On a small petrol engine the carburettor sits on an aluminium inlet manifold. Heat that creeps along it makes the fuel boil. A part between the two flanges has to hold the heat back.

- Both flanges are flat and 42 mm wide. The manifold's reaches from 9 mm below the inlet's axis to 11 mm above it; the carburettor's reaches further both ways.
- The inlet bore is 13 mm and must stay smooth and airtight. The flanges are set in liquid gasket.
- Two M5 screws pass through, 15.5 mm to each side of the axis and 6 mm above it. They clamp the carburettor, so the part must not creep under their load.
- The manifold's flange may reach about 120 °C; petrol and oil are present.
- Two are needed in a year.

Heat, petrol and steady screw pressure together rule out most plastics, which soften or creep. Phenolic laminate stays hard at 120 °C and conducts about 0.3 W/mK.

The outline copies the manifold's flange, 42 x 20 mm with 2 mm corners, so the joint bears over its full face. Hard laminate does not seal dry, least of all below the bore, far from the screws: a thin film of petrol-proof liquid gasket on each face makes it airtight. The bore is the inlet's own 13 mm, to leave no step in the flow. The screw holes are 5.5 mm.

I choose a thickness of 5 mm. Over 656 mm² it passes 0.3 × 0.000656 / 0.005 = 0.04 W per degree, so 80 degrees drive only about 3 W through it. The two steel screws carry a similar amount past it, so a thicker plate would gain little and would push the carburettor further out. It is milled from sheet in one set-up.

The model, in CadQuery:

```python
"""Insulator."""

import cadquery as cq

SIDES = (-1, 1)
CLEAR = {2.5: 2.9, 3: 3.4, 4: 4.5, 5: 5.5, 6: 6.6, 8: 9}  # clearance holes
INTAKE = 13
FLANGE = (21, (-9, 11))
FLANGE_BOLTS = [(s * 15.5, 6) for s in SIDES]
INSULATOR = 5

wide, heights = FLANGE
result = (
    cq.Workplane("XY")
    .center(0, sum(heights) / 2)
    .rect(2 * wide, heights[1] - heights[0])
    .extrude(INSULATOR)
    .edges("|Z")
    .fillet(2)
    .cut(cq.Workplane("XY").circle(INTAKE / 2).extrude(INSULATOR))
    .cut(cq.Workplane("XY").pushPoints(FLANGE_BOLTS).circle(CLEAR[5] / 2).extrude(INSULATOR))
)
```
